- Backbone of a vertical lift: it surrounds the ball screw and carries the guide rail. Datum: the screw's axis and the body's lower end.
- Mounting plate: 19 mm behind the axis, with M4 threads 10 mm either side at heights 20, 130 and 240 mm, and 3 mm dowels on the centre line at 35 and 225 mm.
- Rail: 12 mm wide, 395 mm long, its back 25 mm left of the axis, tapped M4 from behind every 25 mm. It must be pushed against a straight edge.
- Carriage: 76 mm long, travelling 300 mm between 12 mm buffers. It reaches 14 mm behind the axis; its arms cross both sides 14 mm in front.
- Bearing blocks at both ends: four M3 screws each, 26 mm either side, 14 mm behind and 9 mm in front.
- Sensor rail: on the left, M2.5 screws 10 mm behind the axis, at heights 50, 150, 250 and 350 mm.
- Load: 100 N from each guide block.
- Mass: 0.7 kg at most. 60 a year.

Travel, carriage and two buffers add up to 300 + 76 + 24 = 400 mm, which is the body's length. A channel, 60 mm wide and 31 mm deep, keeps screw and rail in one piece. Milled in 6061 it weighs 593 mm² x 400 mm x 2.7 g/cm³ = 0.64 kg; steel would weigh 1.9 kg.

- **Rail wall:** 7 mm thick. The rail's seat is 2 mm deep and the screw heads are sunk 2.2 mm from outside, which leaves 2.8 mm under each head.
- **Rail seat:** 12.3 mm wide for a 12 mm rail, with 4.5 mm screw holes, so the rail can be pushed against the rear flank. Seat and both ends are finished in one set-up, which keeps them square.
- **Floor:** 4 mm thick. The carriage passes 1 mm above it, so the M4 screws are countersunk.
- **Wall height:** they stop 12 mm in front of the axis, 2 mm short of the carriage's arms.
- **Dowels:** one hole and one slot, so the distance between the dowels may scatter.

The model, in CadQuery:

```python
"""Axis body. The lift's channel: the ball screw runs in it, and one wall carries the guide rail.

The origin is on the screw's axis at the body's lower end; -x is up, +z is the front and -y is the left.
"""

import math
import cadquery as cq

PITCH = {2.5: 0.45, 3: 0.5, 4: 0.7, 5: 0.8, 6: 1.0}
CLEARANCE = {2.5: 2.9, 3: 3.4, 4: 4.5, 5: 5.5, 6: 6.6}
COUNTERBORE = {2.5: 5, 3: 6, 4: 8, 5: 9.5, 6: 11}
SUNK_HEAD = 2.24
DOWEL_D = 3
LEAD_IN = 0.3
SLIP = 0.04
DOWEL_SLOT_L, DOWEL_SLOT_W = 0.6, DOWEL_D + SLIP / 2  # one dowel of each pair stands in a slot
BASE_T = 12
AXIS_Z = 31
BODY_L, BODY_W, BODY_WALL, BLOCK_CHAMFER = 400, 60, 7, 0.5
BODY_BOTTOM, BODY_FLOOR, BODY_TOP = BASE_T - AXIS_Z, -15, 12
BODY_SCREWS = [(x, y) for x in (-20, -130, -240) for y in (-10, 10)]
END_SCREWS = [(y, z) for y in (-26, 26) for z in (-14, 9)]
BODY_DOWELS = [(x, 0) for x in (-35, -225)]
RAIL_Y = -25
RAIL_W = 12
RAIL_PITCH = 25
RAIL_HOLES = 16
RAIL_SCREWS = [(-BODY_L / 2 + RAIL_PITCH * (k - (RAIL_HOLES - 1) / 2), 0) for k in range(RAIL_HOLES)]
RAIL_SEAT_Z = (-RAIL_W / 2, RAIL_W / 2 + 0.3)  # the rear flank, at -z, is the rail's reference edge
RAIL_SCREW_SINK = 2.2  # the screws have play, so that the rail can be pushed against that edge
TRACK_Z = -10
TRACK_PITCH = 100
TRACK_HOLES = 4
TRACK_SCREWS = [(TRACK_PITCH * (k - (TRACK_HOLES - 1) / 2), 0) for k in range(TRACK_HOLES)]
WALL_SCREWS = [(x - BODY_L / 2, TRACK_Z) for x, _ in TRACK_SCREWS]


def block(xs, ys, zs):
    return cq.Workplane("XY", origin=(xs[0], ys[0], zs[0])).box(
        xs[1] - xs[0], ys[1] - ys[0], zs[1] - zs[0], centered=False
    )


def tapped(m, depth):
    """Blind threads, drilled three pitches deeper."""
    drill_r = (m - PITCH[m]) / 2
    drill_depth = depth + 3 * PITCH[m]
    # the hole ends in the point of a 118 degree drill
    point = drill_r / math.tan(math.radians(59))
    return (
        cq.Workplane("XY")
        .polyline([
            (0, 0),
            (0, m / 2),
            (-depth, m / 2),
            (-depth, drill_r),
            (-drill_depth, drill_r),
            (-drill_depth - point, 0),
        ])
        .close()
        .revolve(360, (0, 0, 0), (1, 0, 0))
    )


inside = BODY_W / 2 - BODY_WALL
floor_t = BODY_FLOOR - BODY_BOTTOM
floor = cq.Workplane("XY", origin=(0, 0, BODY_FLOOR))
bottom = cq.Workplane("XY", origin=(0, 0, BODY_BOTTOM))
rail_wall = cq.Workplane("XZ", origin=(0, -BODY_W / 2, 0))

body = (
    block((-BODY_L, 0), (-BODY_W / 2, BODY_W / 2), (BODY_BOTTOM, BODY_TOP))
    .edges("|X")
    .chamfer(BLOCK_CHAMFER)
    .cut(block((-BODY_L, 0), (-inside, inside), (BODY_FLOOR, BODY_TOP)))
    .cut(block((-BODY_L, 0), (RAIL_Y, -inside), RAIL_SEAT_Z))
)

body = (
    body.copyWorkplane(rail_wall)
    .pushPoints(RAIL_SCREWS)
    .cboreHole(CLEARANCE[4], COUNTERBORE[4], RAIL_SCREW_SINK, BODY_WALL)
    .pushPoints(WALL_SCREWS)
    .hole(2.5, BODY_WALL)
)

body = (
    body.copyWorkplane(floor)
    .pushPoints(BODY_SCREWS)
    .cskHole(CLEARANCE[4], SUNK_HEAD * 4, 90, floor_t)
    .pushPoints(BODY_DOWELS[:1])
    .hole(DOWEL_D, floor_t)
)

end_hole = tapped(3, 10.5)
for y, z in END_SCREWS:
    hole = end_hole.translate((0, y, z))
    body = body.cut(hole).cut(hole.mirror("YZ", (-BODY_L / 2, 0, 0)))

# The slot points at the other dowel of its pair: its flanks set the piece's angle, and the dowels' distance may scatter.
body = (
    body.copyWorkplane(bottom)
    .pushPoints(BODY_DOWELS[1:])
    .slot2D(DOWEL_SLOT_L + DOWEL_SLOT_W, DOWEL_SLOT_W)
    .cutBlind(floor_t)
)
slot_x, slot_y = BODY_DOWELS[1]
body = body.edges(
    cq.selectors.BoxSelector(
        (slot_x - DOWEL_D, slot_y - DOWEL_D, BODY_BOTTOM - 0.1),
        (slot_x + DOWEL_D, slot_y + DOWEL_D, BODY_BOTTOM + 0.1),
    )
).chamfer(LEAD_IN)

result = body
```
